Turning a round pad by hand raises or lowers one corner of a 0.68 kg crane model through this screw, and the corner must stay where it is left under up to 7.2 N. Measured up from the table with the pad standing on it, the pad's blind 2.22 mm hole runs from 1 to 4 mm, and the outrigger's tube, threaded M3 x 0.5 right through, runs from 13 to 30.7 mm. From there the pad must rise by at least 8 mm and go down by at least 3 mm, nothing may show above the tube, and the visible part should look like a smooth cylinder rod. The yearly need is 40,000.

A smooth rod below and a thread above must pass through the same tube. The M3 nut thread has a smallest bore of 2.46 mm, so the shank is 2.3 mm and slips through it.

The screw is 20.5 mm long. Its thread lies from 16.5 to 21.5 mm above the table. Lowered by 3 mm, it still has all its 5 mm in the tube, and the 0.4 mm taper under it ends 0.1 mm above the tube's lower end, so only smooth rod shows; raised by 9 mm, its end stays 0.2 mm below the tube's top. A thread from 14.5 mm would be 2 mm longer, but at 3 mm down 1.5 mm of it and the taper would show below the tube.

The lead angle is atan(0.5 / (π x 2.675)) = 3.4 degrees, well below the friction angle of dry steel on zinc, so the load doesn't turn it back.

At 40,000 a year it is formed from soft steel wire: the shank is extruded, the thread rolled, and the foot knurled to grip the pad's hole. The foot has a short taper to enter that hole. Nickel gives the bright rod.

The model, in CadQuery:

```python
"""Jack."""

import cadquery as cq

JACK_D = 3
JACK_THREAD = (16.5, 21.5)  # lowered by 3 mm, it is still hidden in the tube
JACK_FOOT = 1
JACK_SHANK_D = 2.3  # it passes the thread's crests, which are 2.46 apart at the least


def jack_profile(thread_d):
    r, (start, end) = JACK_SHANK_D / 2, JACK_THREAD
    return [(0, JACK_FOOT), (r - 0.25, JACK_FOOT), (r, JACK_FOOT + 0.4), (r, start - 0.4), (thread_d / 2, start), (thread_d / 2, end - 0.4), (r, end), (0, end)]


result = cq.Workplane("XZ").polyline(jack_profile(JACK_D)).close().revolve(360, (0, 0), (0, 1))
```
